One end of a drag chain travels with a robot's carriage and has to be held level behind it. Datum: the chain's last pin; x along the chain's end piece, y to the rear, z downward.
- End piece: flat underside at z 18.5, with M4 clearance holes at x 32, y ±11; screws go in from above
- Carriage plate: rear face at y -47, with M4 threads at x 18 and 34, z 36.5
- Load: chain and cables, 20 N down at y 0, with jerks along x
- Room: x 8 to 45, between the last link and a cable bush
- Needed: 300 a year

The two faces stand at right angles, so an angle of folded sheet joins them with one bend. I laser-cut it from 2.28 mm DC01.

It is 30 mm wide, from x 11 to 41, which keeps it off the link and the bush. The shelf runs back to y 25, under the full width of the end piece. The other leg hangs 27 mm down the plate and has two plain M4 holes.

The load stands about 45 mm from the leg: 20 x 45 / (30 x 2.28² / 6) = 35 MPa at the bend, a quarter of the 140 MPa at which the softest DC01 yields.

The screws come from above, so the shelf has two 5.4 mm holes for pressed-in M4 nuts, which need no spanner below.

The model, in build123d:

```python
"""Chain bracket."""

from build123d import *

CUT = Mode.SUBTRACT
PAN_T = 2.28
PITCH = {2.5: 0.45, 3: 0.5, 4: 0.7, 5: 0.8, 6: 1, 8: 1.25}
CLEAR = {2.5: 2.9, 3: 3.4, 4: 4.5, 5: 5.5, 6: 6.6, 8: 9}
CAP_HEAD = {2.5: 4.5, 3: 5.5, 4: 7, 5: 8.5, 6: 10, 8: 13}  # ISO 4762
CLINCH_HOLE = {3: 4.2, 4: 5.4}
LEAD_IN = 0.4


def grid(dx, dy, nx=2, ny=2, at=(0, 0)):
    return [(at[0] + (i - (nx - 1) / 2) * dx, at[1] + (j - (ny - 1) / 2) * dy) for i in range(nx) for j in range(ny)]


CHAIN_Y = 218
LINK_H = 36
LINK_W = 50
END_SCREWS, END_FLOOR = grid(0, 22, 1, 2, (32, 0)), LINK_H / 2 + 0.5
SHAFT_Y = 54
BACK_Y = (107, 117)
ACROSS = {"x": Plane.YZ, "y": Plane.XZ, "z": Plane.XY}


def way(face):
    """The unit vector of "+x", "-y" and so on."""
    return Vector(*[(a == face[1]) * (1 if face[0] == "+" else -1) for a in "xyz"])


def outline(*corners):
    """A polygon; a third number rounds that corner."""
    with BuildSketch() as sketch:
        Polygon(*[c[:2] for c in corners], align=None)
        for c in corners:
            if len(c) > 2 and c[2]:
                fillet(sketch.vertices().sort_by_distance((c[0], c[1], 0))[0], c[2])
    return sketch.sketch


def folded(line, t):
    """The section of a bent sheet: one face runs along line, the metal lies to its left, the inner radius is t."""
    runs = [(Vector(b) - Vector(a)).normalized() for a, b in zip(line, line[1:])]
    near, far = [], []
    for p, a, b in zip(line, runs[:1] + runs, runs + runs[-1:]):
        turn = a.cross(b).Z
        q = Vector(p) + Vector(-a.Y - b.Y, a.X + b.X) * (t / (1 + a.dot(b)))
        near.append((*p, 0 if abs(turn) < 1e-6 else 2 * t if turn > 0 else t))
        far.append((q.X, q.Y, 0 if abs(turn) < 1e-6 else t if turn > 0 else 2 * t))
    return outline(*near, *far[::-1])


def pad(axis, span, sketch, mode=Mode.ADD, frame=Location()):
    """Extrudes a sketch, drawn in the two other coordinates, over a span of the axis."""
    plane = ACROSS[axis].offset(-span[0] if axis == "y" else span[0])
    along = (frame * Pos(way("+" + axis))).position - frame.position
    extrude(frame * (plane * sketch), amount=span[1] - span[0], dir=along, mode=mode)


def spin(*profile, mode=Mode.ADD):
    """Revolves (diameter, z) corners about z."""
    revolve(Plane.XZ * outline(*[(d / 2, z) for d, z in profile]), Axis.Z, mode=mode)


def on(face, level, points, frame=Location()):
    """Seats on a face such as "+z": their z axes look out of the metal."""
    k = "xyz".index(face[1])
    return [frame * Plane((*p[:k], level, *p[k:]), x_dir=way("+y" if k == 0 else "+x"), z_dir=way(face)).location for p in points]


def hole(seats, d, depth, kind="drill", blind=False, counterbore=None, countersink=0):
    """Drilled, tapped, reamed or bored holes. Blind tapped and reamed holes end in the drill's point."""
    mouth = [(d, 0)]
    if counterbore:
        mouth = [(counterbore[0], 0), (counterbore[0], -counterbore[1]), (d, -counterbore[1])]
    elif countersink or kind in ("ream", "bore"):
        wide = countersink or d + 2 * LEAD_IN
        mouth = [(wide, 0), (d, (d - wide) / 2)]
    floor = [(d, -depth), (0, -depth)]
    if blind and kind != "bore":
        core, more = (d - PITCH[d], 2 * PITCH[d]) if kind == "tap" else (round(d - 0.2, 1), 0.6) if kind == "ream" else (d, 0)
        floor = [(d, -depth), *([(core, -depth), (core, -depth - more)] if more else []), (0, -depth - more - 0.18 * core)]
    with BuildPart() as tool:
        spin((0, 0), *mouth, *floor)
    with Locations(*seats):
        add(tool.part, mode=CUT)


def clear(seats, m, depth, sunk=0, flat=False):
    """Clearance holes; sunk: depth of the counterbore for a cap screw; flat: countersunk for ISO 10642."""
    hole(seats, CLEAR[m], depth, counterbore=(CAP_HEAD[m] + 0.5, sunk) if sunk else None, countersink=2.24 * m * flat)


CHAIN_WALL = CHAIN_Y - SHAFT_Y - BACK_Y[1]
CHAIN_BRACKET_SCREWS = [(18, END_FLOOR + 18), (34, END_FLOOR + 18)]

with BuildPart() as bracket:
    pad("x", (11, 41), folded([(-CHAIN_WALL, END_FLOOR + 27), (-CHAIN_WALL, END_FLOOR), (LINK_W / 2, END_FLOOR)], PAN_T))
    hole(on("-z", END_FLOOR, END_SCREWS), CLINCH_HOLE[4], PAN_T)
    clear(on("-y", -CHAIN_WALL, CHAIN_BRACKET_SCREWS), 4, PAN_T)

result = bracket.part
```
